This part reaches out sideways from the front beam of a floor-standing gait trainer and carries one levelling foot and one transport wheel. Measured from the beam's upright side face, the foot's 30 mm boss is centred 128 mm out and its top is 32 mm above the floor; a 6 mm wheel lug is welded on 100 to 106 mm out, to an upright face 25 mm ahead of the foot's axis, and holds the wheel 68 mm ahead of that axis. The beam's top is 75 mm above the floor, and its upper edge is bent to an outside radius of 6 mm, so the side face is flat only up to 69 mm. Foot or wheel may push up with 610 N, staff step past the free end, which gets a welded cover, and 120 are needed a year for indoor use.

The foot bends this arm with 610 × 0.128 = 78 N m, and the wheel, being 68 mm ahead, also twists it with 41 N m. A closed section handles both, so I saw it from 50 x 40 x 2 mm box tube in S235, which welds and coats well. The bending stress stays under 20 MPa.

Standing 40 mm high on the boss, the tube ends 3 mm below the beam's top. Its 50 mm width puts the front face where the lug needs it.

The inner end is square, to butt against the beam. Its top 3 mm lie beside the beam's bend, where a gap opens to 0.8 mm; the weld along the top has to fill it. The outer end is cut at 45°: the bottom wall is 162 mm long and reaches past the boss, whose edge is at 143 mm, while the top wall stops at 122 mm. That removes the upper corner that a shoe would catch. The boss and lug are welded on, so the tube needs no holes.

The model, in OpenSCAD:

```openscad
// Cross bar. x runs outward from the beam's side face, y = 0 is over the foot's axis, and z = 0 is the tube's mid-height, 52 mm above the floor.

$fn = 96;

NOSE_W = 140;
CROSS_W = 50;
CROSS_H = 40;
CROSS_WALL = 2;
CROSS_R = 4;
CROSS_TIP = 232;
CROSS_MITRE = 45;
CROSS_L = CROSS_TIP - NOSE_W / 2 - CROSS_H / 2 * tan(CROSS_MITRE);

reach = CROSS_H * tan(CROSS_MITRE);
eps = 1;

// Extrudes a section drawn in (y, z).
module along_x(x0, x1) {
    translate([x0, 0, 0])
        rotate([90, 0, 90])
            linear_extrude(height = x1 - x0)
                children();
}

// Extrudes a section drawn in (x, z).
module along_y(y0, y1) {
    translate([0, y1, 0])
        rotate([90, 0, 0])
            linear_extrude(height = y1 - y0)
                children();
}

module centred(length, width, radius) {
    offset(r = radius)
        square([length - 2 * radius, width - 2 * radius], center = true);
}

module box_section(length, width, wall, radius) {
    difference() {
        centred(length, width, radius);
        centred(length - 2 * wall, width - 2 * wall, radius - wall);
    }
}

intersection() {
    along_x(0, CROSS_L + reach)
        box_section(CROSS_W, CROSS_H, CROSS_WALL, CROSS_R);
    along_y(-CROSS_W, CROSS_W)
        polygon([
            [-eps, -CROSS_H],
            [CROSS_L + reach, -CROSS_H],
            [CROSS_L - reach, CROSS_H],
            [-eps, CROSS_H]
        ]);
}
```
